Closes the filling neck of a 22-litre spray tank on a drone. The farmer opens it at every refill, in wet gloves.

1. Neck: polyethylene, 115 mm outside. It has a coarse thread 1.5 mm high at its top and 1.85 mm at its foot, pitch 5 mm, two turns, starting 20 mm below the cap's sealing face (18.4 mm below the neck's rim) and tapering by 2° a side.
2. Gasket: a loose rubber ring 117 x 103 mm, 2 mm thick, pressed to 1.6 mm. It must not fall out when the cap is off.
3. Air must enter as the pumps draw the tank down: a push-in valve for a 12 mm hole in a 3 mm wall.
4. Pesticides, fertiliser, sun.
5. 1,000 a year.

Polypropylene, in a UV-stabilised grade because the plain one grows brittle in the sun, resists the chemicals and is supple enough to be pushed off a core while warm. That decides the thread: a rib only 1.35 mm high with sloping flanks strips straight off, with a stretch of 2.3%, so the mould needs no unscrewing gear. The neck's taper frees the cap as it unscrews, but it also makes a wedge, and moulded parts of this size vary by several tenths of a millimetre. If the bore cleared the neck's thread by only 0.1 mm a side, a cap and neck 0.3 mm too close in diameter would start to bind 1.4 mm too high, before the cap touches the gasket. So below the bead the bore clears the thread by 0.5 mm a side, and the two may come out 1 mm too close. The rib is high enough to reach across this gap and 0.85 mm behind the neck's thread. The skirt is 1.9 mm thick at its foot.

A low bead inside, 3 mm below the sealing face, is 116.1 mm across at its rounded crest. The 117 mm gasket snaps past it and stays in the cap, held by 0.4 mm a side.

The top is 3 mm thick, with a 12 mm hole in the middle for the air valve. The skirt makes the cap 31 mm high in all, enough to cover the neck's thread.

For wet gloves, 36 upright ribs stand round the outside, about 127 mm across. The large diameter gives the hand a good lever.

The model, in CadQuery:

```python
"""Filler cap."""

from math import cos, radians, tan
import cadquery as cq

NECK_D = 115
FILLER_THREAD = (5, -20, 2)
RIB_H = 1.5
THREAD_TAPER = 2
LEAD_IN = 0.5
DRAFT = 1
CAP_H = 31
CAP_WALL = 3
CAP_RIBS = 36
VENT_D = 12
CAP_PLAY, SEAT_PLAY = 0.5, 0.1  # how far the bore stands off the cone of the neck's thread: below the bead, for moulding scatter, and above it, where it centres the gasket
CAP_RIB, CAP_RIB_W, CAP_LAG = 1.35, (0.8, 2.84), 1.7  # the caps' thread strips off the core, and lies so far behind the neck's
CAP_BEAD = (0.4, 3)  # it keeps the gasket in: its play round the neck before its crest is rounded, its place below the sealing face


def turned(*profile):
    """A solid of revolution about z, from (radius, z) corners."""
    return cq.Workplane("XZ").placeSketch(outline(profile)).revolve(360, (0, 0, 0), (0, 1, 0))


def outline(corners):
    """A sketch through corners (x, y), or (x, y, radius) where one has a radius of its own."""
    points = [c[:2] for c in corners]
    sketch = cq.Sketch().polygon(points + points[:1])
    for x, y, *own in corners:
        if own:
            sketch = sketch.reset().vertices(cq.selectors.NearestToPointSelector((x, y, 0))).fillet(own[0])
    return sketch.reset()


def helical_rib(root, crest, widths, pitch, start, turns):
    """A coarse tapered thread; the radii hold at its start, and the widths are at its crest and at its root."""
    tip, base = widths
    slant = pitch * turns / cos(radians(THREAD_TAPER))
    path = cq.Wire.makeHelix(pitch, slant, crest, center=cq.Vector(0, 0, start), angle=-THREAD_TAPER)
    return (
        cq.Workplane("XZ")
        .polyline([(root, start - base / 2), (crest + tip / 20, start - tip / 2), (crest - tip / 20, start + tip / 2), (root, start + base / 2)])
        .close()
        .sweep(cq.Workplane(path), isFrenet=True)
    )


def thread_crest(neck, helix, z):
    """The radius of a neck's thread at a height under the cap's sealing face."""
    pitch, start, turns = helix
    return neck / 2 + RIB_H + (start + pitch * turns - z) * tan(radians(THREAD_TAPER))


def screw_cap(neck, height, ribs, vent, helix):
    """Its origin is the middle of the face that presses the gasket; the skirt hangs down."""
    (pitch, start, turns), (bead, low) = helix, CAP_BEAD
    skirt, outside = CAP_WALL - height, neck / 2 + RIB_H + CAP_WALL
    wall = lambda z, play=CAP_PLAY: (thread_crest(neck, helix, z) + play, z)
    root, first = wall(start - CAP_LAG)
    cap = (
        cq.Workplane("XY", origin=(0, 0, skirt))
        .circle(outside)
        .extrude(height, taper=0.6 * DRAFT)
        .faces(">Z")
        .edges()
        .fillet(CAP_WALL)
    )
    grip = cq.Solid.makeCone(1.7, 1.3, height - CAP_WALL - 1)
    grips = (
        cq.Workplane("XY", origin=(0, 0, skirt))
        .polarArray(outside - 0.4, 180 / ribs, 360, ribs)
        .eachpoint(lambda loc: grip.moved(loc), True)
    )
    core = turned((0, 0), (*wall(0, SEAT_PLAY), 0.6), wall(1.2 - low, SEAT_PLAY), (neck / 2 + bead, -low, 0.6), wall(-1.7 - low), wall(-height), (0, -height))
    thread = helical_rib(root + LEAD_IN, root - CAP_RIB, CAP_RIB_W, pitch, first, turns - 0.2)
    cap = cap.union(grips).cut(core).union(thread)
    if vent:
        cap = cap.faces(">Z").workplane(origin=(0, 0, 0)).hole(vent)
    return cap


FILLER_CAP = (NECK_D, CAP_H, CAP_RIBS, VENT_D)

result = screw_cap(*FILLER_CAP, FILLER_THREAD)
```
